Under a cassette table sits a sprung button that reports a cassette to a slotted light sensor. This part houses the spring, guides the button's stem and carries the sensor. Origin: the button's axis at the table's underside; z up, y to the rear.

The button, at rest: a collar 18 mm in diameter and 2 mm thick below z = 0, a pilot 8 mm in diameter down to z = -8, and a 3.8 mm stem down to -20. It must be stopped after 8 mm of travel. Its spring is 10 mm outside, of 0.4 mm wire, and works between the collar and this part. Above z = 0 the button's 14.8 mm head slides in a 15 mm hole through the table.

The sensor is 7 mm thick with its beam at mid-thickness, on two M3 screws at (±9.5, 11.5). The stem should break the beam after 6.5 mm. The table offers M3 threads at (±9.5, -13), reached from below.

All of it hangs inside a 120 mm hole centred at x = -35. Spring force stays under 1 N.

Two depths decide the part. The pilot stops the button, so the pocket's floor lies 8 mm below it, at z = -16. The beam must lie 6.5 mm under the stem's tip, at -26.5, so the sensor's seat, and with it the underside, comes at -23.

The pocket is 19 mm wide down to z = -15, which clears the collar. On a floor of that width the spring's foot could stand up to 2.7 mm off centre before it met the stem. The pilot has only 0.6 mm of room inside the coils, so it could land on the wire and stop the button short of its 8 mm. The last millimetre down to the floor is therefore 10.5 mm wide, and holds the spring's foot within 0.25 mm of centre. At fitting, the spring is stood in this recess before the stem goes through it; otherwise its foot could come to rest on the step. A 4 mm hole through the remaining 7 mm of floor guides the stem with 0.2 mm of play. Pocket and guide hole are cut in one set-up, which keeps the spring in line with the stem. The button's other guide is the table's 15 mm hole, and a large offset between the two guides would make it stick at such a small spring force. The 3.4 mm screw holes let this part shift 0.2 mm each way and also turn, which together can put the guide hole 0.34 mm off. The play of 0.1 mm all round at both head and stem takes up only 0.2 mm of that; beyond it the button leans and rubs. The screws are therefore tightened with the button pressed in, and it must then spring back freely.

Outside it is 28 × 36 mm, which stays within the 120 mm hole. The two screws to the table sit in counterbores 9 mm deep. Two M3 threads in the underside take the sensor. Milled aluminium gives stable threads and a smooth bore.

The part in build123d (millimetres):

```python
"""Button holder."""

import math
from build123d import *

UP, DOWN, LEFT, RIGHT, FRONT, BACK = (0, 0, 1), (0, 0, -1), (-1, 0, 0), (1, 0, 0), (0, -1, 0), (0, 1, 0)
SIDES = (-1, 1)
ON = (Align.CENTER, Align.CENTER, Align.MIN)
PITCH = {3: 0.5, 4: 0.7, 5: 0.8, 6: 1, 8: 1.25}
CLEARANCE = {3: 3.4, 4: 4.5, 5: 5.5, 6: 6.6}
COUNTERBORE = {3: 6.5, 4: 8, 5: 10, 6: 11}
WASHER = {3: (7, 3.2, 0.5), 4: (9, 4.3, 0.8), 5: (10, 5.3, 1)}  # ISO 7089: outside, bore, thickness
toothed_t = 0.4
stroke = 260
thin_sheet, sheet = 1, 1.5
corner_r = 2
base_w, base_t = 205, 12
prong_out = 57
column_y = 71
column_t = 15
column_top = 435
column_back = column_y + column_t
ear_z = 406
column_rib_x, column_rib_t, column_rib_d = 64, 12, 54
column_side, rear_y = column_rib_x + column_rib_t / 2, column_back + column_rib_d
top_plate_t = 12
top_plate_float = 0.8  # each way on its screws, to set the ball screw parallel to the rails
column_mid = column_y + column_t / 2
column_screw_x, column_screw_ys, column_screw_zs = 38, (100, 128), range(40, 401, 120)
top_screw_x, top_screw_y = 45, 120
rail_x, block_holes = 77.5, 20
rail_l = 420
rail_z = 14
rail_end = 10
rail_pitch = 25
rail_grip = 3.5
shoulder = 2
rail_y = column_y + shoulder
block_zs = (315, 395)
axis_y = 105
housing_z = 66
housing_h = 21
shim_t = 0.5  # in front of the housing; picked from 0.3 to 0.8 at assembly, to bring the screw's foot under the nut
housing_front = column_back + shim_t
housing_d = 2 * (axis_y - housing_front)
housing_screw_x = 24
housing_grip = 24
cap_t = 4
cap_circle = 29
cap_gap = 0.7  # under the flange, so that the spigot clamps two outer rings that are each 0.25 under size
nut_z = 376
flange_t = 10
flange_circle = 32
nut_bracket_screw_x, nut_bracket_screw_zs = 15, (386, 402)
brake_h = 14
brake_circle = 42
brake_z = column_top + top_plate_t
dust_cap_h = 25
dust_cap_circle = 58
motor_y = 18
stand_w = 78
stand_d = 46
stand_top = 116
motor_plate_t = 5
leg_t = 8
foot_t = 6
leg_x, motor_plate_z = (stand_w - leg_t) / 2, stand_top - motor_plate_t
foot_screw_x, stand_screw_y = 44, 16.5
stand_front = motor_y - stand_d / 2
stand_cover_zs = (34, 100)
liner_screw_x = 76
liner_screw_ys = (14, 32)
neck_h = 11
motor_z = stand_top + neck_h
motor_circle = 22
shaft_block_screw_y = 14
shaft_block_screw_z = 70
well_z = 83
retainer_screw_x = 13
frame_w, frame_t, frame_y, frame_top = 190, 15, 45, 765
frame_back, frame_mid = frame_y + frame_t, frame_y + frame_t / 2
frame_rib_screw_zs = range(355, 736, 95)
shield_x = 67.5
shield_zs = (432, 565, 698)
flag_z = 338
flag_h = 28
flag_screw_zs = (368, 392)
sub_plate_screw_xs = (69, 87)
sub_plate_screw_y = 30
level_r = 114
level_angles = (270, 30, 150)
level_l = 35
level_head = 6.4
pull_sunk = 5  # a pull screw inside each levelling screw draws the platform onto it
seat_floor = 2
platform_t = 8
platform_z = 790
platform_top = platform_z + platform_t
apron_screw_x, apron_screw_ys = 98, (0, 92)
guide_h = 10
h_bar_w = 5
groove_play = 0.05
groove_adjust, guide_adjust = 0.5, 0.75  # each way
guide_front_screw, guide_rear_screw, guide_front_grip = (79, -12), (80, 12), 5
groove_w = h_bar_w + groove_play
centre_screw_x, centre_screw_y, centre_grip = 18, 6, 3.5  # y: from the groove's flank
centre_recess = 1.5
button_x = 35
holder_bore = 19
spring_foot_d, spring_foot_h = 10.5, 1  # recess in the pocket's floor that centres the 10 mm spring
stem_d = 4
holder_w, holder_d, holder_h, holder_pocket, holder_screw_y = 28, 36, 23, 16, 13
sensor_t = 7
sensor_holes = 19
sensor_hole_y = 11.5
beam_x, beam_y = (frame_w + sheet) / 2, 94
limit_trip = 1.5  # the limits trip this far beyond the stroke
home_z, bottom_z = flag_z + flag_h, flag_z - stroke
travel_beams = [(-1, home_z, 0), (1, home_z, limit_trip), (1, bottom_z, -limit_trip)]  # side, height, setting: home, upper limit, lower limit
ledge_t = 5
ledge_screws = (12.5, 20.5)
bar_x = 147
bar_y = 127.5
bar_w = 20
bar_z1 = 762
standoff_zs = (319, 399)
top_block_h = 43
top_block_screw_y = 6
ear_screw_y = 79
skirt_screw_ys, skirt_screw_z = (36, ear_screw_y), 7
rear_cover_zs = (40, 230, 420)
bracket_w = 2 * (prong_out + sheet)
bracket_y = -22
opening_zs = ((33, 93), (115, 187))
bracket_screw_ys = (-14, -3)
amplifier_z = 222.5
amplifier_holes = (-2, 16)
post_y = -14
post_z = 120
post_l = 31.5
post_end = bracket_w / 2 + post_l
p_clip_t = 2
lug_x = -60
lug_y = 26
lug_t = 0.8
table_lug_x, table_lug_y = 8, 146
small_ferrite_d = 19
case_rounding = 0.4
front_ferrite_y = -122
tie_ear_y = 9
tie_ear_t = 2
board_t = 1.6
board_holes = 90
guard_t = 2
pillar_l = 15
board_z = 15  # the height of its feet
board_x, board_reach, board_turn = 4, 55, 39  # reach: from the sill that it lies on to its middle
board_top = board_z + board_t
guard_z = board_top + pillar_l
board_earth = (17, -14)
centre_bars_at = [Pos(0, axis_y + s * groove_w / 2, platform_top) * Rot(Z=90 - 90 * s) for s in SIDES]
button_at = Pos(button_x, axis_y, platform_z)
earth_at = Pos(lug_x, lug_y, base_t) * Rot(Z=-90)
table_earth_at = Pos(table_lug_x, table_lug_y, platform_z) * Rot(X=180)
bracket_tie_at = Pos(-bracket_w / 2, post_y + tie_ear_y, post_z) * Rot(Y=-90)
bracket_nut_at = bracket_tie_at * Pos(0, -tie_ear_y, -sheet) * Rot(X=180)
sill_z, case_r = opening_zs[0][0], case_rounding * small_ferrite_d
board_run, board_rise = bracket_y - (front_ferrite_y - small_ferrite_d / 2 + case_r), sill_z - (small_ferrite_d - case_r)
board_lean = math.degrees(math.atan2(board_rise, board_run) - math.asin(case_r / math.hypot(board_run, board_rise)))
board_at = Pos(board_x, bracket_y, sill_z) * Rot(X=board_lean) * Pos(0, -board_reach, -board_z) * Rot(Z=board_turn)
board_earth_at = board_at * Pos(*board_earth, board_z) * Rot(X=180)
board_nut_at = board_earth_at * Pos(Z=2 * lug_t + toothed_t)


def facing(point, way):
    """A place whose z axis points along way."""
    return Location(Plane(origin=point, z_dir=way))


def circle_of(y, z, diameter, angles):
    return [(diameter / 2 * math.cos(math.radians(a)), y + diameter / 2 * math.sin(math.radians(a)), z) for a in angles]


def row(way, points):
    return [facing(p, way) for p in points]


def pairs(way, points):
    """Each point and its mirror image across x = 0, the left ones first."""
    return [facing((s * x, y, z), (s * way[0], way[1], way[2])) for s in SIDES for x, y, z in points]


class Screws:
    """A screwed joint. The places lie on the tapped face and point toward the heads; grip lies under a head, sunk is its counterbore.
    With adjust, the holes let the piece be set so far each way."""
    def __init__(self, standard, m, length, places, grip, sunk=0, adjust=0):
        self.standard, self.m, self.length, self.places = standard, m, length, places
        self.grip, self.sunk, self.adjust = grip, sunk, adjust

    @property
    def clearance(self):
        return self.m + 2 * self.adjust if self.adjust else CLEARANCE[self.m]

    @property
    def heads(self):
        return [place * Pos(Z=self.grip) for place in self.places]


CAP, BUTTON = "ISO4762", "ISO7380"
DIAGONALS = (45, 135, 225, 315)
rail_holes = range(rail_end, rail_l, rail_pitch)
block_pattern = [(u * block_holes / 2, v * block_holes / 2) for u in SIDES for v in SIDES]
board_pattern = [(u * board_holes / 2, v * board_holes / 2) for u in SIDES for v in SIDES]
travel_sensors_at = [Pos(s * beam_x, beam_y, z + setting - sensor_t / 2) for s, z, setting in travel_beams]
seats_at = [Pos(p) for p in circle_of(axis_y, platform_z, 2 * level_r, level_angles)]
post_at = Pos(bracket_w / 2, post_y, post_z) * Rot(Y=90)
screws = {
    "Column screw": Screws(CAP, 5, 16, pairs(DOWN, [(column_screw_x, column_mid, base_t), *[(column_rib_x, y, base_t) for y in (column_mid, *column_screw_ys)]]), 6, 6),
    "Column rib screw": Screws(CAP, 5, 20, pairs(FRONT, [(column_rib_x, column_back, z) for z in column_screw_zs]), 9, 6),
    "Top plate screw": Screws(CAP, 5, 25, pairs(UP, [(top_screw_x, column_mid, column_top), (column_rib_x, top_screw_y, column_top)]),
                              top_plate_t + WASHER[5][2], adjust=top_plate_float),
    "Rail screw": Screws(CAP, 3, 10, pairs(FRONT, [(rail_x, rail_y, rail_z + z) for z in rail_holes]), rail_grip),
    "Housing screw": Screws(CAP, 6, 35, pairs(BACK, [(housing_screw_x, column_back, housing_z + housing_h / 2)]), housing_grip, shim_t + housing_d - housing_grip),
    "Cap screw": Screws(CAP, 3, 10, row(UP, circle_of(axis_y, housing_z + housing_h, cap_circle, DIAGONALS)), cap_gap + cap_t),
    "Dust cap screw": Screws(CAP, 3, 30, row(UP, circle_of(axis_y, brake_z, dust_cap_circle, DIAGONALS)), dust_cap_h),
    "Ball nut screw": Screws(CAP, 4, 20, row(DOWN, circle_of(axis_y, nut_z, flange_circle, (30, 150, 210, 330))), flange_t),
    "Brake screw": Screws(CAP, 3, 20, row(UP, circle_of(axis_y, brake_z, brake_circle, (30, 150, 270))), brake_h),
    "Foot screw": Screws(CAP, 4, 16, pairs(UP, [(foot_screw_x, motor_y + s * stand_screw_y, base_t) for s in SIDES]), foot_t + WASHER[4][2]),
    "Shaft block screw": Screws(CAP, 4, 12, pairs(RIGHT, [(leg_x - leg_t / 2, motor_y + s * shaft_block_screw_y, shaft_block_screw_z) for s in SIDES]), 3.5, 4.5),
    "Retainer screw": Screws(BUTTON, 3, 8, pairs(UP, [(retainer_screw_x, motor_y, well_z)]), sheet),
    "Motor plate screw": Screws(CAP, 3, 10, pairs(UP, [(leg_x, motor_y + s * stand_screw_y, motor_plate_z) for s in SIDES]), motor_plate_t + WASHER[3][2]),
    "Motor screw": Screws(CAP, 3, 20, row(DOWN, circle_of(motor_y, motor_z, motor_circle, DIAGONALS)), neck_h + motor_plate_t),
    "Stand cover screw": Screws(BUTTON, 3, 6, pairs(FRONT, [(leg_x, stand_front, z) for z in stand_cover_zs]), thin_sheet),
    "Liner screw": Screws(BUTTON, 3, 8, pairs(UP, [(liner_screw_x, y, base_t) for y in liner_screw_ys]), thin_sheet),
    "Guide block screw": Screws(CAP, 3, 14, pairs(FRONT, [(rail_x + u, frame_back, z + v) for z in block_zs for u, v in block_pattern]), 11, 4),
    "Nut bracket screw": Screws(CAP, 4, 20, pairs(FRONT, [(nut_bracket_screw_x, frame_back, z) for z in nut_bracket_screw_zs]), 10.5, 4.5),
    "Frame rib screw": Screws(CAP, 4, 20, pairs(BACK, [(rail_x, frame_y, z) for z in frame_rib_screw_zs]), 10.5, 4.5),
    "Shield screw": Screws(BUTTON, 3, 8, pairs(BACK, [(shield_x, frame_back, z) for z in shield_zs]), thin_sheet),
    "Flag screw": Screws(CAP, 4, 8, pairs(RIGHT, [(frame_w / 2, frame_mid, z) for z in flag_screw_zs]), sheet),
    "Sub-plate screw": Screws(CAP, 5, 16, pairs(UP, [*[(x, frame_mid, frame_top) for x in sub_plate_screw_xs], (rail_x, sub_plate_screw_y, frame_top)]), 6, 6),
    "Pull screw": Screws(CAP, 4, 45, row(DOWN, [at.position for at in seats_at]), seat_floor + level_l + level_head - pull_sunk, pull_sunk),
    "Apron screw": Screws(BUTTON, 4, 8, pairs(DOWN, [(apron_screw_x, y, platform_z) for y in apron_screw_ys]), thin_sheet),
    "Guide front screw": Screws(CAP, 4, 12, pairs(UP, [(*guide_front_screw, platform_top)]), guide_front_grip + WASHER[4][2], adjust=guide_adjust),
    "Guide rear screw": Screws(BUTTON, 4, 18, pairs(UP, [(*guide_rear_screw, platform_top)]), guide_h + WASHER[4][2], adjust=guide_adjust),
    "Centre bar screw": Screws(BUTTON, 3, 12, [at * Pos(s * centre_screw_x, centre_screw_y, -centre_recess) for at in centre_bars_at for s in SIDES],
                               centre_recess + centre_grip + WASHER[3][2], adjust=groove_adjust),
    "Holder screw": Screws(CAP, 3, 20, row(DOWN, [(button_x + s * sensor_holes / 2, axis_y - holder_screw_y, platform_z) for s in SIDES]), 14, holder_h - 14),
    "Presence sensor screw": Screws(CAP, 3, 12, row(DOWN, [(button_x + s * sensor_holes / 2, axis_y + sensor_hole_y, platform_z - holder_h) for s in SIDES]), sensor_t),
    "Travel sensor screw": Screws(CAP, 3, 12, [at * Pos(s * sensor_holes / 2, sensor_hole_y) for at in travel_sensors_at for s in SIDES], sensor_t),
    "Sensor bracket screw": Screws(CAP, 3, 12, [facing((s * column_side, beam_y + sensor_hole_y, z - sensor_t / 2 - drop), (s, 0, 0))
                                                for s, z, _ in travel_beams for drop in ledge_screws], ledge_t),
    "Side bar screw": Screws(CAP, 6, 25, pairs(RIGHT, [(bar_x - bar_w / 2, bar_y, z) for z in standoff_zs]), 13, 7),
    "Top block screw": Screws(CAP, 4, 40, pairs(UP, [(bar_x, bar_y + s * top_block_screw_y, bar_z1) for s in SIDES]), 30, top_block_h - 30),
    "Front cover screw": Screws(BUTTON, 3, 8, pairs(RIGHT, [(base_w / 2, ear_screw_y, ear_z), *[(base_w / 2, y, skirt_screw_z) for y in skirt_screw_ys]]), sheet),
    "Rear cover screw": Screws(BUTTON, 3, 6, pairs(BACK, [(column_rib_x, rear_y, z) for z in rear_cover_zs]), thin_sheet),
    "Board bracket screw": Screws(CAP, 3, 8, pairs(RIGHT, [(prong_out, y, base_t / 2) for y in bracket_screw_ys]), sheet),
    "Amplifier screw": Screws(BUTTON, 3, 8, row(BACK, [(x, bracket_y, amplifier_z) for x in amplifier_holes]), sheet),
    "Cord post screw": Screws(BUTTON, 3, 8, row(LEFT, [post_at.position]), sheet),
    "Cord clip screw": Screws(BUTTON, 3, 8, row(RIGHT, [(post_end, post_y, post_z)]), p_clip_t),
    "Bracket tie screw": Screws(BUTTON, 3, 8, [bracket_nut_at * Rot(X=180)], sheet + tie_ear_t),
    "Earth screw": Screws(CAP, 3, 8, [earth_at], toothed_t + lug_t),  # its seat and thread are masked in anodising
    "Table earth screw": Screws(CAP, 3, 8, [table_earth_at], toothed_t + lug_t),  # masked likewise
    "Board earth screw": Screws(BUTTON, 3, 8, [board_nut_at * Rot(X=180)], board_t + 2 * lug_t + toothed_t),
    "Board screw": Screws(BUTTON, 3, 6, [board_at * Pos(x, y) * Rot(X=180) for x, y in board_pattern], 0),  # kept in its feet while the board is off the bracket
    "Guard screw": Screws(BUTTON, 3, 6, [board_at * Pos(x, y, guard_z) for x, y in board_pattern], guard_t),
}


def rod(diameter, z0, z1, mode=Mode.ADD):
    with Locations((0, 0, z0)):
        Cylinder(diameter / 2, z1 - z0, align=ON, mode=mode)


def bore(diameter, z0, z1):
    rod(diameter, z0, z1, Mode.SUBTRACT)


def thread_depth(m, engaged):
    return math.ceil(engaged + 1.5 * PITCH[m])


def tap(m, engaged):
    """A blind tapped hole down from the current place, drilled three pitches past its thread."""
    depth = thread_depth(m, engaged)
    bore(m, -depth, 0)
    bore(round(m - PITCH[m], 1), -depth - 3 * PITCH[m], -depth)


def tapped_holes(at, *joints, through=0):
    """The threads of those joints, in a piece that stands at at."""
    for joint in map(screws.get, joints):
        with Locations([at.inverse() * place for place in joint.places]):
            if through:
                bore(joint.m, -through, 0)
            else:
                tap(joint.m, joint.length - joint.grip)


def clear_holes(at, *joints):
    """The clearance holes and counterbores of those joints, in a piece that stands at at."""
    for joint in map(screws.get, joints):
        with Locations([at.inverse() * place for place in joint.places]):
            bore(joint.clearance, 0, joint.grip)
            if joint.sunk:
                bore(COUNTERBORE[joint.m], joint.grip, joint.grip + joint.sunk)


with BuildPart() as part:
    with BuildSketch():
        RectangleRounded(holder_w, holder_d, corner_r)
        Circle(stem_d / 2, mode=Mode.SUBTRACT)
    extrude(amount=-holder_h)
    bore(holder_bore, spring_foot_h - holder_pocket, 0)
    bore(spring_foot_d, -holder_pocket, spring_foot_h - holder_pocket)
    clear_holes(button_at, "Holder screw")
    tapped_holes(button_at, "Presence sensor screw")

result = part.part
```
